This housing joins a welding robot's lower arm to its forearm; 400 a year. From the elbow axis (x right, y forward, z up), the elbow reducer seats at x = 50: spigot Ø122, O-ring Ø123, sixteen M6 on Ø135. Its motor, in the same grease, seats at x = −16: pilot Ø70, four M5 on Ø90. The roll reducer lies along y at z = 140: case Ø85 ending at y = 118, eight M4 on Ø64. Screwed on are a belt case at x = −57 (M5, y 50/64, z 109/171), a feeder plate at z = 204 (M6, x −28/39, y 11/103; 150 N), a cable stay at y = −80 (M6, x −8, z ±14), a loom bracket at y = −8 (M4, x ±23, z 163) and a connector shelf at y = 124 (M4, x 78/141, z 101). Covers close the back at y = −15 (M4, x ±38, z 102/170) and the hood at y = 138 (M4, x/z 68/86, 151/86, 124/161 and 68/161), and a tie plate for the harness sits at x = 162 (M4, y/z 63/89 and 84/66). The lower arm's stop, a Ø28 sleeve 90 from the elbow axis at x 61 to 73, meets a lug at each end of the travel. Peak torques are 412 and 98 Nm.

Two drives at right angles, a grease room and a cable room have to share one light piece, so it is A356, sand cast with two cores and 2.5 mm of stock on the machined seats.

The pinion's mesh depends on motor and reducer sharing one axis. The motor's pilot therefore goes right through its 16 mm wall and is bored from the reducer's side, in the same clamping as the Ø122 seat. That seat's mouth opens at 30° over 2.5 mm to Ø124.9, so the Ø123 O-ring enters without being cut.

The roll reducer is held by a 14.5 mm wall, spot-faced to 12 mm under its screws, which are put in from behind through an opening that also passes the leads. On the right, a hood with a sloping, drafted outside encloses the connector shelf, and a window in its front lets a hand reach the plugs. The hood's front stands some 16 mm proud of the housing. If it began only at x = 40, it would lock sand behind it below the round nose of the roll reducer's seat, and the pattern couldn't be drawn. From z = 50 up to the nose, this front therefore runs back, at the same draft, to the parting plane at x = 0. The metal there is up to 40 mm thick, so the foundry sets a chill against it. The front would also close half the mouth of the roll axis's zero notch, which is 4 mm wide at x = 0, if the notch ended at z = 80, so it is milled on down to z = 70 for the gauge to enter. Two ribs carry the feeder plate, so only their tops are milled.

The model, in CadQuery:

```python
"""Elbow housing."""

import math
import cadquery as cq

J4_OFFSET = 140
STOCK = 2.5  # machining stock on castings
DRAFT = 1.5
LEAD_IN = 0.5
SEAL_LEAD_IN, SEAL_LEAD_ANGLE = 2.5, 30  # the mouth of a seat that an O-ring is pushed into is wider than the ring
PITCH = {4: 0.7, 5: 0.8, 6: 1}
TAP_DRILL = {4: 3.3, 5: 4.2, 6: 5}
CLEAR = {4: 4.5}
RUN_OUT = 3  # pitches of tap drill under a blind thread
GAUGE, GAUGE_DEPTH = 4, 5  # at an axis's zero, a blade or a pin of this size enters both of its links
SMALL_PORT = 8


def facing(way, at, centre=(0, 0)):
    """A face that looks along way ("+X" to "-Z") and lies at that coordinate. centre: its origin in the other two coordinates, in their order."""
    k = "XYZ".index(way[1])
    origin, normal = [*centre[:k], at, *centre[k:]], [0, 0, 0]
    normal[k] = 1 if way[0] == "+" else -1
    along = {"+X": (0, 1, 0), "-X": (0, -1, 0), "+Y": (-1, 0, 0)}.get(way, (1, 0, 0))
    return cq.Plane(tuple(origin), along, tuple(normal))


def polar(r, degrees):
    return r * math.cos(math.radians(degrees)), r * math.sin(math.radians(degrees))


def ring(d, count, first=0):
    return [polar(d / 2, first + k * 360 / count) for k in range(count)]


def rect(u0, u1, v0, v1, r=0):
    return [(u0, v0, r), (u1, v0, r), (u1, v1, r), (u0, v1, r)]


def bends(corners):
    """For each corner (u, v, radius) of a polygon: where its round begins, its middle and where it ends, or the sharp corner alone."""
    for k, corner in enumerate(corners):
        here, r = cq.Vector(*corner[:2]), corner[2] if len(corner) > 2 else 0
        if not r:
            yield (here,)
            continue
        a, b = ((cq.Vector(*corners[i % len(corners)][:2]) - here).normalized() for i in (k - 1, k + 1))
        half = a.getAngle(b) / 2
        yield here + a * (r / math.tan(half)), here + (a + b).normalized() * (r / math.sin(half) - r), here + b * (r / math.tan(half))


def outline(corners, plane):
    """The closed outline of a polygon with rounded corners."""
    turns = list(bends(corners))
    path = cq.Workplane(plane).moveTo(turns[0][-1].x, turns[0][-1].y)
    for turn in turns[1:] + turns[:1]:
        path = path.lineTo(turn[0].x, turn[0].y)
        if len(turn) == 3:
            path = path.threePointArc(turn[1], turn[2])
    return path.close()


def prism(corners, plane, height, draft=0):
    """A polygon raised from a plane, narrowing by the draft."""
    return outline(corners, plane).extrude(height, taper=draft)


def twin_prism(corners, below, above, edge=0):
    """A polygon drafted both ways from the parting plane, with its far edges rounded."""
    lower, upper = (prism(corners, "YZ", height, DRAFT) for height in (below, above))
    if edge:
        lower, upper = (half.edges(">X").fillet(edge) for half in (lower, upper))
    return upper.union(lower.mirror("YZ"))


def spun(profile, plane):
    """A profile of (radius, height) or (radius, height, round) turned about the plane's normal."""
    return outline(profile, cq.Plane(plane.origin, plane.xDir, plane.yDir * -1)).revolve(360, (0, 0), (0, 1))


def rods(plane, d, height, at=((0, 0),)):
    return cq.Workplane(plane).pushPoints(list(at)).circle(d / 2).extrude(height)


def tapped(plane, at, d, depth):
    """Blind threads with the tap drill's holes under them."""
    return rods(plane, d, -depth, at).union(rods(plane, TAP_DRILL[d], -depth - RUN_OUT * PITCH[d], at))


def seat(plane, d, height, lead_in, angle=45):
    """A round recess whose floor is the plane; lead_in chamfers the mouth at the seat's height, at that angle to the wall."""
    r = d / 2
    return spun([(0, 0), (r, 0), (r, height - lead_in), (r + lead_in * math.tan(math.radians(angle)), height), (0, height)], plane)


def notch(plane, angle, inner, outer):
    """A radial slot for the zero gauge in the rim of a face, at an angle on it; its round end lies at the radius inner."""
    floor = cq.Workplane(plane).transformed(rotate=(0, 0, angle), offset=(0, 0, -GAUGE_DEPTH))
    slot = floor.moveTo((inner + outer) / 2, 0).rect(outer - inner, GAUGE).extrude(GAUGE_DEPTH + STOCK)
    return slot.union(floor.moveTo(inner, 0).circle(GAUGE / 2).extrude(GAUGE_DEPTH + STOCK))


# AC servo motor 80 frame
MOTOR_PILOT, MOTOR_BOLT_CIRCLE, MOTOR_BOLT = 70, 90, 5
# cycloidal reducer size 20E: heights from its output face, the motor lies toward +z
RV_BODY, RV_FLANGE_TO, RV_REAR, RV_BOLT_CIRCLE, RV_BOLT, RV_MOTOR_AT = 122, 40, 50, 135, 6, 106
CASE_BOLTS = 16

J4_FLANGE_WIDTH = 16
J4_CASE = 85
J4_LENGTH = 44
J4_CASE_BOLTS = ring(64, 8, 22.5)
J4_SHAFT = 38
J3_OUTPUT = 90
J3_REDUCER = facing("-X", J3_OUTPUT)
GROMMET_HOLE = 36

ELBOW_HALF, BARREL = 55, 77
ELBOW_BACK, ELBOW_TOP, FEEDER_SEAT = -15, 198, 204
HOOD_SIDE, HOOD_FRONT, BELT_SEAT = 162, 138, -57
ELBOW_SIDE = [(-BARREL, -BARREL, BARREL - 0.5), (43, -BARREL, BARREL - 0.5), (128, 62, 40), (130, ELBOW_TOP, 14), (ELBOW_BACK - 3.5, ELBOW_TOP, 13), (ELBOW_BACK - 3.5, 80, 8), (-BARREL, 48, 70)]
HOOD = [(18, 122), (84, 50), (124, 50), (HOOD_FRONT + 5.5, 82), (HOOD_FRONT + 5.5, 174), (18, 174)]
HOOD_ROOM = [(25, 124), (87, 57), (120, 57), (130, 76), (130, 167), (25, 167)]
ELBOW_ROOM = [(-3, 92), (42, 72), (68, 46), (81, 10), (103.5, 47), (103.5, 190), (-3, 190)]
J4_AXIS = facing("+Y", 0, (0, J4_OFFSET))
J4_FACE = 162  # where the forearm begins
ELBOW_NOSE = J4_FACE - J4_FLANGE_WIDTH - 2  # the reducer's painted flange fills the way to it
J3_WALL, J4_WALL = 16, 12  # carry the J3 motor and the J4 reducer
ELBOW_LUGS = [[(16, 70, 2), (16, 98, 4), (-8, 98, 3), (-8, 87, 3), (-30, 87, 2), (-30, 70, 2)], [(72, 5, 2), (100, 5, 2), (100, 44, 4), (72, 44, 4)]]  # they meet the J3 stop
LUG_HEIGHT = 73
RIBS = (11, 103)  # carry the feeder plate
STAY_SEAT, STAY_HALF, STAY_HEEL = -80, 24, -22  # the pad behind the barrel for the stay of the welding bundle's clamp
LOOM_SEAT, ELBOW_LOOM_TAPS = -8, [(-23, 23), (23, 23)]  # on lugs in the rear opening, between the ways to the J4 case screws
JUNCTION_SEAT, JUNCTION_LEDGES = HOOD_FRONT - 14, [rect(58, 84, 94, 108, 4), rect(135, 159, 94, 108, 4)]  # inside the hood's window


def faceted_hood(corners, start, wall):
    """The hood over the harness's connectors, or with a wall the room in it."""
    facet = cq.Workplane(cq.Plane((HOOD_SIDE, 0, 134), (0, 1, 0), (38, 0, 28))).workplane(offset=-wall)
    hood = prism(corners, facing("+X", start), HOOD_SIDE - wall - start, DRAFT).cut(facet.rect(600, 600).extrude(200))
    return hood.edges("not <X").fillet(3 if wall else 5)


def elbow_outside():
    belt_pad = prism(rect(-113, -41, -45, 45, 6), facing("-X", -50, (0, J4_OFFSET)), -50 - BELT_SEAT + STOCK, 5)
    body = (
        twin_prism(ELBOW_SIDE, ELBOW_HALF, ELBOW_HALF, 6)
        .union(belt_pad)
        .edges(cq.selectors.BoxSelector((-ELBOW_HALF - 0.1, 40, 94), (-ELBOW_HALF + 0.1, 114, 186), boundingbox=True))
        .fillet(2)
        .union(faceted_hood(HOOD, 40, 0))
        .edges(cq.selectors.BoxSelector((ELBOW_HALF - 0.1, 17, 49.9), (ELBOW_HALF + 0.1, 125, 174.1), boundingbox=True))
        .fillet(3)
    )
    nose = spun([(0, 100), (54, 100), (56, 134, 4), (56, ELBOW_NOSE + STOCK, 2), (0, ELBOW_NOSE + STOCK)], J4_AXIS)
    # carries the hood's front back to the parting plane, so that it locks no sand under the nose
    hood_root = (
        outline([(110, 50), *HOOD[2:4], (HOOD_FRONT + 5.5, 115), (110, 115)], "YZ")
        .offset2D(40 * math.tan(math.radians(DRAFT)), "intersection")
        .extrude(40, taper=DRAFT)
    )
    stay_pad = twin_prism(rect(STAY_SEAT - 3, -68, -STAY_HALF - 1, STAY_HALF + 1, 2), -STAY_HEEL, 14)
    body = body.union(nose).union(hood_root).union(stay_pad)
    for y in RIBS:
        body = body.union(twin_prism(rect(y - 11, y + 11, ELBOW_TOP - 8, FEEDER_SEAT + 3.5, 2), 47, 47))
    for lug in ELBOW_LUGS:
        body = body.union(prism(lug, "YZ", LUG_HEIGHT, 1.1))
    return body


def pulley_room():
    """The room round the J4 pulley with the hood's."""
    room = prism(ELBOW_ROOM, facing("+X", -46), 92).edges().fillet(12)
    case = J4_FACE - J4_LENGTH
    front = spun([(0, ELBOW_BACK - 35), (40, ELBOW_BACK - 35), (40, 10), (J4_SHAFT / 2 + 3, 10), (J4_SHAFT / 2 + 3, case + STOCK), (J4_CASE / 2 - STOCK, case + STOCK, 2),
                  (J4_CASE / 2 - STOCK, J4_FACE + 33), (0, J4_FACE + 33)], J4_AXIS)
    window = prism(rect(32, 84, 128, 163, 10), facing("+X", 30), 45)
    room = room.union(front).union(window).union(faceted_hood(HOOD_ROOM, 62, 6))
    for u, v in ELBOW_LOOM_TAPS:
        lug = cq.Plane((u, LOOM_SEAT - STOCK, J4_OFFSET + v), (u, 0, v), (0, -1, 0))
        room = room.cut(prism(rect(-5.5, 24, -5.5, 5.5, 5), lug, -17))
    for corners in JUNCTION_LEDGES:
        room = room.cut(prism(corners, facing("-Y", HOOD_FRONT - 4), 19))
    return room


def gear_room():
    """The grease room between the J3 reducer and its motor as cast, with the motor's cowl."""
    body, pilot, top = RV_BODY / 2 - STOCK, MOTOR_PILOT / 2 - STOCK, RV_MOTOR_AT - J3_WALL
    shelf, motor = RV_FLANGE_TO + 2 * RV_BOLT + 11, RV_MOTOR_AT + STOCK
    return spun([(0, 10), (64, 10), (65, RV_FLANGE_TO - STOCK),
                 (body, RV_FLANGE_TO - STOCK, 2), (body, shelf, 3), (66, shelf + 5, 3), (66, top, 6), (pilot, top, 2),
                 (pilot, motor, 2), (63, motor, 3), (65, 146), (63, 175), (0, 175)], J3_REDUCER)


CASE_FACE = facing("+X", J3_OUTPUT - RV_FLANGE_TO)
MOTOR_FACE = facing("-X", J3_OUTPUT - RV_MOTOR_AT)
NOSE_FACE = facing("+Y", ELBOW_NOSE, (0, J4_OFFSET))
J4_SCREW_FACE = facing("-Y", J4_FACE - J4_LENGTH - J4_WALL, (0, J4_OFFSET))
REAR_FACE = facing("-Y", ELBOW_BACK, (0, J4_OFFSET))
TOP_FACE = facing("+Z", FEEDER_SEAT)
BELT_FACE = facing("-X", BELT_SEAT, (0, J4_OFFSET))
HOOD_FACE = facing("+Y", HOOD_FRONT)
JUNCTION_FACE = facing("+Y", JUNCTION_SEAT)
LOOM_FACE = facing("-Y", LOOM_SEAT, (0, J4_OFFSET))
STAY_FACE = facing("-Y", STAY_SEAT)
HOOD_SLOPE = 42.5  # from the vertical, of the hood's underside, where the harness comes in
GROMMET_FACE = cq.Plane((136, 53.6, 88.6), (1, 0, 0), (0, *polar(-1, HOOD_SLOPE)))

elbow = elbow_outside().cut(pulley_room()).cut(gear_room())

# milled faces and windows
elbow = (
    elbow.cut(prism(rect(-60, 60, -52, 62), REAR_FACE, 5))
    .cut(prism(rect(-55, 55, -5, 120), TOP_FACE, 6))
    .cut(prism(rect(-118, -36, -50, 50), BELT_FACE, 4))
    .cut(prism(rect(-99, -78, -29, 29, 6), facing("-X", -40, (0, J4_OFFSET)), 20))
    .cut(prism(rect(-170, -58, 60, 180), HOOD_FACE, 8))
    .cut(prism([(-72, 86, 8), (-147, 86, 8), (-147, 128, 8), (-126, 155, 8), (-72, 155, 8)], JUNCTION_FACE, 15))
    .cut(prism(rect(-30, 30, -30, 30), STAY_FACE, 5))
)

# turned faces and spot faces
elbow = (
    elbow.cut(rods(CASE_FACE, 2 * BARREL + 2, 24))
    .cut(rods(MOTOR_FACE, 116, 4))
    .cut(rods(NOSE_FACE, 126, 4))  # wide enough to trim the hood's front beside the nose
    .cut(rods(J4_SCREW_FACE, 14, 5, J4_CASE_BOLTS))
    .cut(rods(GROMMET_FACE, 46, 4))
    .cut(rods(LOOM_FACE, 14, 4, ELBOW_LOOM_TAPS))
)

# seats; the motor's pilot goes right through the wall, so that it is cut from the reducer's side in one set-up with the case's seat
elbow = (
    elbow.cut(seat(facing("+X", J3_OUTPUT - RV_REAR - 1), RV_BODY, RV_REAR + 1 - RV_FLANGE_TO, SEAL_LEAD_IN, SEAL_LEAD_ANGLE))
    .cut(seat(facing("-X", J3_OUTPUT - RV_MOTOR_AT + J3_WALL + 1), MOTOR_PILOT, J3_WALL + 1, LEAD_IN))
    .cut(seat(facing("+Y", J4_FACE - J4_LENGTH, (0, J4_OFFSET)), J4_CASE, ELBOW_NOSE - J4_FACE + J4_LENGTH, LEAD_IN))
)

# plain holes and notches
elbow = (
    elbow.cut(rods(J4_SCREW_FACE, CLEAR[4], -J4_WALL, J4_CASE_BOLTS))
    .cut(rods(TOP_FACE, 7, -2, [(-6, 16), (22, 16)]))  # under the tips of the feeder's rear screws
    .cut(rods(GROMMET_FACE, GROMMET_HOLE, -7))
    .cut(notch(CASE_FACE, 180, BARREL - 3, BARREL + 4))
    .cut(notch(NOSE_FACE, 270, 52, 70))  # runs out through the hood's front
)

# blind threads
for face, at, d, depth in (
    (CASE_FACE, ring(RV_BOLT_CIRCLE, CASE_BOLTS, 180 / CASE_BOLTS), RV_BOLT, 2 * RV_BOLT + 2),
    (MOTOR_FACE, ring(MOTOR_BOLT_CIRCLE, 4, 45), MOTOR_BOLT, MOTOR_BOLT + 6),
    (REAR_FACE, [(u, v) for u in (-38, 38) for v in (-38, 30)], 4, 8),  # all under the feeder plate's apron
    (TOP_FACE, [(x, y) for x in (-28, 39) for y in RIBS], 6, 12),
    (facing("+X", HOOD_SIDE), [(63, 89), (84, 66)], 4, 8),
    (LOOM_FACE, ELBOW_LOOM_TAPS, 4, 8),
    (STAY_FACE, [(-J3_WALL / 2, v) for v in (-14, 14)], 6, 12),
):
    elbow = elbow.cut(tapped(face, at, d, depth))

# threads right through
elbow = (
    elbow.cut(rods(MOTOR_FACE, SMALL_PORT, -J3_WALL - 1, [(0, -49), (0, 49)]))
    .cut(rods(BELT_FACE, 5, -12, [(-y, v) for y in (50, 64) for v in (-31, 31)]))
    .cut(rods(HOOD_FACE, 4, -11, [(-68, 86), (-151, 86), (-124, 161), (-68, 161)]))
    .cut(rods(JUNCTION_FACE, 4, -9, [(-78, 101), (-141, 101)]))
)

result = elbow
```
